- Holds the end of a 5 mm steel wire rope on a hoist drum.
- It sits on a flat ring-shaped shelf in the drum's end, between Ø68 and Ø136. The rope crosses the shelf at right angles to the radius, 50.5 mm from the axis.
- Two M6 threads in the shelf, on one radius, 42.5 and 58.5 mm from the axis.
- A fixed plate faces the shelf at a distance of 12.1 mm, and the drum turns past it.
- At least five turns of rope always stay on the drum. The hoist pulls 1,400 N at most; take 0.1 for the friction on the drum.
- Must be undone by hand tools through a window when the rope is changed.
- 120 a year.

Five dead turns do most of the work: 1,400 × e^(−0.1 × 2π × 5) leaves about 60 N for the clamp. A small bridge with two screws is plenty.

It is a 32 × 20 mm block, laser-cut from 9.5 mm S355 and zinc-plated. Set along the radius, it reaches from 34.5 to 66.5 mm and so just fits the shelf.

The groove underneath is milled 5.5 wide and 4.2 deep. The rope is 5 thick, so the screws squeeze it by 0.8 mm before the block can touch the shelf.

The fixed plate decides the screws. The block leaves 1.8 to 2.6 mm of running clearance, depending on how far the rope is squeezed, and an M6 cap head would stand 6 mm high and strike. Countersunk M6 screws lie flush, 16 mm apart, with the rope midway between them so that both press equally.

CAD program (build123d, mm):

```python
"""Rope clamp. Its groove is shallower than the rope is thick.
The origin is the middle of its underside, 50.5 mm from the drum's axis; x runs along the radius."""

from build123d import *

T10 = 9.53
CLEAR = {3: 3.4, 4: 4.5, 5: 5.5, 6: 6.6, 8: 9, 10: 11, 12: 13.5, 16: 18}
SUNK_HEAD = {6: (13.44, 4), 8: (17.92, 5)}  # ISO 10642: diameter, key
CLAMP_SIZE = (32, 20)
CLAMP_HOLES = 16
CLAMP_GROOVE = (5.5, 4.2)


def across(span, at=(0, 0)):
    return [(at[0] + side * span / 2, at[1]) for side in (1, -1)]


UP = (Align.CENTER, Align.CENTER, Align.MIN)

with BuildPart() as clamp:
    with BuildSketch():
        RectangleRounded(*CLAMP_SIZE, 2)
    extrude(amount=T10)
    with Locations(*[(x, y, T10) for x, y in across(CLAMP_HOLES)]):
        CounterSinkHole(CLEAR[6] / 2, SUNK_HEAD[6][0] / 2, counter_sink_angle=90)
    Box(CLAMP_GROOVE[0], CLAMP_SIZE[1], CLAMP_GROOVE[1], align=UP, mode=Mode.SUBTRACT)

result = clamp.part
```
